Water and coolant must not enter between a motor's power receptacle and the connector box under it, which gets as warm as 100 °C; the motor is rated IP65 and 12,000 are built a year. On a common centre, the receptacle has a plate 38.1 mm square with a 27.5 mm skirt that hangs into the box, and the box's top is 40 mm square outside and 33.4 inside, with a post in each corner. Four plain-shanked M3 screws, 29.4 mm square, clamp the joint, and they run down through holes in the posts that would otherwise let water in.

Heat and coolant together point to FKM. Both faces are flat, so a piece cut from 1 mm sheet on a steel-rule die is enough. Squeezed to 0.8 mm it is compressed by 20%.

It is 37.5 mm square, just inside the plate's edge, and so lies on the box's wall with about 2 mm all round. The middle hole is 28.5, which gives the skirt 0.5 mm a side and leaves 4.5 mm of rubber at mid-side.

The screw holes are 3.0 mm, with no clearance. Under pressure the rubber closes on the shanks and seals the screws' own path, which a clearance hole would leave open.

The model, in CadQuery:

```python
"""Power gasket. Squeezed, it grips the plain shanks of the screws and keeps water out of their holes."""

import cadquery as cq

GASKET_T = 1
PLATE_R = 3
PLATE_HOLES = 29.4
BOX_M = 3
POWER_GASKET_W, POWER_GASKET_HOLE = 37.5, 28.5

result = (
    cq.Workplane("XY")
    .box(POWER_GASKET_W, POWER_GASKET_W, GASKET_T, centered=(True, True, False))
    .edges("|Z")
    .fillet(PLATE_R)
    .cut(cq.Workplane("XY").circle(POWER_GASKET_HOLE / 2).extrude(GASKET_T))
    .cut(
        cq.Workplane("XY")
        .rarray(PLATE_HOLES, PLATE_HOLES, 2, 2)
        .circle(BOX_M / 2)
        .extrude(GASKET_T)
    )
)
```
